One hand must be able to shut a water valve with this wheel, which sits outdoors on a gearbox's horizontal input shaft and has to deliver 2.9 N m with no more than 60 N at the rim. Distances are along the shaft from the valve's centre: the shaft is 14.96 mm across, has a 4 mm cross hole for a spring pin at 136.5 mm and ends at 154 mm, its last 29 mm are free for the hub, the gearbox reaches out to 54 mm, and nothing may pass 210 mm. The yearly need is 3,000.

Sixty newtons would need a grip radius of 48 mm. I take 68.5 mm to the middle of the rim, which brings the pull down to 42 N and makes the wheel 150 mm across. The rim is a 13 mm round.

The wheel is dished outward, with the rim's middle 58 mm from the hub's inner face. The shaft's end then lies inside the dish, away from the hand, and the outermost point is 125 + 58 + 6.5 = 189.5 mm from the valve's centre.

Four spokes, 13 to 15 mm wide with their draft and rounded at the edges, join rim and hub. Grey iron suits this shape, sand cast with a core in the dish and powder coated.

The hub is 26 mm long and bored 15 mm. A 4 mm cross hole, 11.5 mm from its inner face, takes a spring pin through the shaft.

The model, in FreeCAD:

```python
"""Handwheel. z runs out along the shaft from the hub's inner face, which sits
125 mm from the valve's centre."""

import math
import FreeCAD as App
import Part
from FreeCAD import Vector

STOCK = 2  # on faces that are machined
DRAFT = 1.5
CHAMFER = 0.5  # on machined edges
SHAFT_D = 15
PIN_D = 4
WHEEL_D, RIM_D, RIM_Z = 150, 13, 58
WHEEL_HUB_D, WHEEL_HUB_L, WHEEL_HUB_FLAT_D = 31, 26, 19
DISH_OUT = ((17.5, 12), (22.5, 25), (32, 37), (45, 47), (60, 53))  # radius, height
DISH_IN = ((58, 60), (42, 53.5), (28, 43.5), (18, 32))
SPOKES, SPOKE_W, SPOKE_T, SPOKE_R, SPOKE_ANGLE = 4, 12, 7, 3, -12
WINDOW_R, CROTCH_R, WINDOW_CORNER_R, RIM_BLEND = 65.5, 18, 13, 3
WHEEL_PIN_Z = 11.5

ORIGIN = Vector(0, 0, 0)
Z_AXIS = Vector(0, 0, 1)


def window(rounded):
    side = SPOKE_W / 2
    crotch = side + CROTCH_R
    height = RIM_Z + RIM_D
    slope = math.tan(math.radians(DRAFT))
    # centre of the corner's arc
    y = side + WINDOW_CORNER_R
    x = math.sqrt((WINDOW_R - WINDOW_CORNER_R) ** 2 - y**2)

    def corners(z):
        inset = z * slope
        s = side + inset
        points = [(s, crotch), (crotch, s)]
        if rounded:
            # where the corner's arc runs into the rim's arc
            k = (WINDOW_R - inset) / (WINDOW_R - WINDOW_CORNER_R)
            points += [(x, s), (k * x, k * y), (k * y, k * x), (s, x)]
        else:
            points += [(WHEEL_D, s), (s, WHEEL_D)]
        return [Vector(px, py, z) for px, py in points]

    # centre and angle of each arc of the outline, None for a straight side
    arcs = [(Vector(crotch, crotch, 0), 90), None]
    if rounded:
        a = math.degrees(math.atan2(y, x))
        arcs += [
            (Vector(x, y, 0), 90 + a),
            (ORIGIN, 90 - 2 * a),
            (Vector(y, x, 0), 90 + a),
            None,
        ]
    else:
        arcs += [None, None]

    bottom, top = corners(0), corners(height)
    walls = []
    for i, arc in enumerate(arcs):
        j = (i + 1) % len(arcs)
        if arc:
            centre, angle = arc
            line = Part.makeLine(bottom[i], top[i])
            walls.append(line.revolve(centre, Z_AXIS, angle))
        else:
            walls.append(
                Part.Face(
                    Part.makePolygon([bottom[i], bottom[j], top[j], top[i], bottom[i]])
                )
            )

    ends = []
    for z in (0, height):
        # the walls follow the outline, and so do their edges
        edges = [
            e
            for wall in walls
            for e in wall.Edges
            if all(abs(v.Z - z) < 1e-6 for v in e.Vertexes)
        ]
        ends.append(Part.Face(Part.Wire(edges)))

    shell = Part.makeShell(walls + ends)
    shell.sewShape()
    tool = Part.makeSolid(shell)
    if not rounded:
        # the rim's side, with sharp corners
        tool = tool.common(Part.makeCone(WINDOW_R, WINDOW_R - height * slope, height))
    return tool


def is_window_edge(edge):
    """An edge between a window and the dish, not an upright one or the dish's seam."""
    a, b = edge.Vertexes[0].Point, edge.Vertexes[-1].Point
    return math.hypot(a.x - b.x, a.y - b.y) > 1 and max(abs(a.y), abs(b.y)) > 0.01


def spline(points):
    curve = Part.BSplineCurve()
    curve.interpolate([Vector(r, 0, z) for r, z in points])
    return curve.toShape()


def handwheel_casting():
    ring = (WHEEL_D - RIM_D) / 2
    hub_bottom = (WHEEL_HUB_D / 2, -STOCK)
    hub_top = (WHEEL_HUB_FLAT_D / 2, WHEEL_HUB_L)
    rim_bottom = (ring + 2, RIM_Z - SPOKE_T / 2)
    rim_top = (ring + 2, RIM_Z + SPOKE_T / 2)
    profile = Part.Wire(
        [
            Part.makeLine(Vector(0, 0, -STOCK), Vector(hub_bottom[0], 0, -STOCK)),
            spline([hub_bottom, *DISH_OUT, rim_bottom]),
            Part.makeLine(
                Vector(rim_bottom[0], 0, rim_bottom[1]),
                Vector(rim_top[0], 0, rim_top[1]),
            ),
            spline([rim_top, *DISH_IN, hub_top]),
            Part.makeLine(Vector(hub_top[0], 0, WHEEL_HUB_L), Vector(0, 0, WHEEL_HUB_L)),
            Part.makeLine(Vector(0, 0, WHEEL_HUB_L), Vector(0, 0, -STOCK)),
        ]
    )
    casting = Part.Face(profile).revolve(ORIGIN, Z_AXIS, 360)
    for i in range(SPOKES):
        # two neighbouring windows have rounded corners at the rim
        tool = window(rounded=i in (1, 2))
        casting = casting.cut(
            tool.rotated(ORIGIN, Z_AXIS, SPOKE_ANGLE + i * 360 / SPOKES)
        )
    casting = casting.makeFillet(
        SPOKE_R, [e for e in casting.Edges if is_window_edge(e)]
    )

    rim = Part.makeTorus(ring, RIM_D / 2, Vector(0, 0, RIM_Z), Z_AXIS)
    casting = casting.fuse(rim)
    rim_edges = [
        e
        for face in casting.Faces
        if isinstance(face.Surface, Part.Toroid)
        for e in face.Edges
        if not e.isClosed()
    ]
    return casting.makeFillet(RIM_BLEND, rim_edges)


wheel = handwheel_casting().cut(
    Part.makeCylinder(WHEEL_HUB_D, 2 * STOCK, Vector(0, 0, -2 * STOCK))
)
chamfer_r = WHEEL_HUB_D / 2 - CHAMFER
hub_chamfer = Part.Face(  # the hub's chamfer
    Part.makePolygon(
        [
            Vector(chamfer_r, 0, 0),
            Vector(chamfer_r + STOCK, 0, 0),
            Vector(chamfer_r + STOCK, 0, STOCK),
            Vector(chamfer_r, 0, 0),
        ]
    )
).revolve(ORIGIN, Z_AXIS, 360)
wheel = wheel.cut(hub_chamfer)
wheel = wheel.cut(Part.makeCylinder(SHAFT_D / 2, 2 * WHEEL_D, Vector(0, 0, -WHEEL_D)))
wheel = wheel.cut(
    Part.makeCylinder(
        PIN_D / 2,
        2 * WHEEL_HUB_D,
        Vector(-WHEEL_HUB_D, 0, WHEEL_PIN_Z),
        Vector(1, 0, 0),
    )
)

result = wheel
Part.show(result)
```
